Each wing of a small drone slides onto the body along its spar and must click home, then release at the press of a finger from below. 200 pieces a year, two per aircraft.

Distances run along the spar, from where the piece's middle line crosses the wing's root face (about 21° off square to the spar), outward positive, in mm:
- The wing grips the piece between 18 and 27, in a slot 10.16 wide and 1.76 high, where it is bonded.
- The body offers a catch edge at −5.8, facing inward, below the piece. The passage there is 10.4 wide, and leaves 1.8 to move upward.
- The wing's underside lies 3.7 below the slot's middle and may be opened round a button, centred 6 out.
- In flight about 1 N pulls the wing outward; someone lifting by the tip may pull 10 N.
- Thousands of cycles are not expected: a few each flying day.

A spring, a hook and a button can be one strip if the material bends far enough, and PA12 does. Sintering gives all three without assembly.

The strip is 10 × 1.6 mm and free for 18 mm inside the wing. Its hook, 1 mm deep, sits 6 mm inboard of the root face, so 0.2 mm of play remains to the catch. A ramp in front of the hook lifts the strip as the wing slides on. A 10 N pull presses on the hook's 10 × 1 mm face with 1 MPa; as it acts 1.3 mm below the strip's middle, the strip itself sees about 4 MPa.

The button is 12 mm from the root of the spring and the hook 24 mm, so 0.4 mm of press lifts the hook clear by 1 mm. At a modulus of 1,650 MPa that takes about 4 N and strains the nylon by 0.7%. The button is 9 mm across and 4.4 mm long, which leaves it about 1.5 mm proud of the wing, with a rounded rim for the finger.

The part in CadQuery (millimetres):

```python
"""Wing latch."""

import cadquery as cq

LATCH_W, LATCH_T, LATCH_ROOT, LATCH_HELD, LATCH_REACH, LATCH_NOSE, LATCH_BARB = 10, 1.6, 18, 9, 6, 5, 1
BUTTON_AT = 6
BUTTON_D = 9
BUTTON_L = 4.4

top, tip, end = LATCH_T / 2, -LATCH_REACH - LATCH_NOSE, LATCH_ROOT + LATCH_HELD

latch = (
    cq.Workplane("XZ")
    .polyline([
        (end, top),
        (tip, top),
        (tip, -top + 0.4),
        (tip + 3.5, -top - LATCH_BARB),
        (-LATCH_REACH, -top - LATCH_BARB),
        (-LATCH_REACH, -top),
        (end, -top),
    ])
    .close()
    .extrude(LATCH_W / 2, both=True)
)
button = (
    cq.Workplane("XY", origin=(BUTTON_AT, 0, -top))
    .circle(BUTTON_D / 2)
    .extrude(-BUTTON_L)
)
latch = latch.union(button).faces("<Z").edges().fillet(0.8)

result = latch
```
